- The stiff inside of the roller that presses tape on a carton.
- Datum: the frame plate's face, z along the roller's axis.
- It turns on a fixed ABS post, 9.9 mm across at z = 0 and 11.0 at z = 54, with 0.6 degrees of taper per side.
- Ends: the plate at z = 0 and an ABS cheek at z = 54. The cheek has a ring groove of 10 mm mean radius, 4 mm wide at its floor and 0.7 deep.
- Outside: a rubber tube, 28.2 mm bore, 35 outside, 52 long. It is held by its stretch alone and must not rub on plate or cheek.
- Load: up to 100 N across the middle, turning with every strip of tape, without grease and in board dust.
- Quantity: 100,000 a year.

PP runs dry on an ABS post, and the pressure is small: 100 N over 10.7 x 53.2 mm is 0.18 MPa. The bore follows the post's taper with 0.3 mm of play all along, so one tapered core pin forms it.

A solid plug would sink, so bearing tube and drum have walls of about 1.8 mm, joined by a web at mid-length, where the mould parts. Four spokes brace the cheek end. They also show which end goes on the post first, since the bore is wider there.

The drum is 29 mm across near its ends and 29.6 at the middle, so the tube stretches by 0.8 to 1.4 mm and grips. A lead-in down to 27.6 mm starts it. At 53.2 mm the core has 0.8 mm of end play and is longer than the rubber, which it keeps off plate and cheek.

One spoke is 2 mm thick and runs out to the end with a round pad, 3.2 mm at its tip. The gate sits there, and its trimmed mark turns in the cheek's groove.

The part in CadQuery (millimetres):

```python
"""Roller core. Bearing tube, web and drum, about the middle of its length. Spokes mark the end that goes on the tapered post first"""

from math import cos, radians, sin, tan
import cadquery as cq

PATH = 54  # clear width for 50 mm tape
DRAFT = 0.6
SLOPE = tan(radians(DRAFT))
ROOT_R = 0.7
RUNNING_PLAY = 0.3
POST_D = 11
ROLLER_L = 53.2
DRUM_D = 29
CORE_WALL = 1.8
DRUM_LEAD, SPOKES, SPOKE_T, SPOKE_TURN = (0.7, 2.5), 4, 1.4, 45  # the lead-in is narrower than the sleeve's bore
GATE_R, GATE_SPOKE_T = 10, 2  # one spoke runs out to the end, carries the gate and leads the melt to the web
GATE_D = 3.2  # the sprue's root, and the tip of the round pad that continues it along that spoke


def polar(r, angle):
    return cq.Vector(r * cos(radians(angle)), r * sin(radians(angle)), 0)


half, lean = ROLLER_L / 2, ROLLER_L / 2 * SLOPE
bore, drum = (POST_D + RUNNING_PLAY) / 2 - PATH / 2 * SLOPE, DRUM_D / 2 + lean
end = [(drum - lean, half - DRUM_LEAD[1]), (drum - lean - DRUM_LEAD[0], half)]
core = (
    cq.Workplane("XZ")
    .polyline([(bore - lean, -half), *[(r, -z) for r, z in end[::-1]], (drum, 0), *end, (bore + lean, half)])
    .close()
    .revolve(360, (0, 0, 0), (0, 1, 0))
)

tube, rim = bore + CORE_WALL, drum - CORE_WALL - lean
points = [(tube + lean, CORE_WALL / 2), (rim - lean / 2, CORE_WALL / 2), (rim + lean / 2, half), (tube, half)]
profile = cq.Sketch().polygon([*points, points[0]]).vertices("<Y").fillet(ROOT_R).reset()
recess = cq.Workplane("XZ").placeSketch(profile).revolve(360, (0, 0, 0), (0, 1, 0))
core = core.cut(recess).cut(recess.mirror("XY"))

for count, thickness, height in ((SPOKES, SPOKE_T, half - DRUM_LEAD[1]), (1, GATE_SPOKE_T, half)):
    spokes = (
        cq.Workplane("XY")
        .polarArray((tube + rim) / 2, SPOKE_TURN, 360, count)
        .rect(rim - tube + CORE_WALL, thickness)
        .extrude(height, taper=DRAFT)
    )
    core = core.union(spokes)

pad = cq.Solid.makeCone(GATE_D / 2 + lean, GATE_D / 2, half, pnt=polar(GATE_R, SPOKE_TURN))
core = core.union(cq.Workplane(obj=pad))

result = core
```
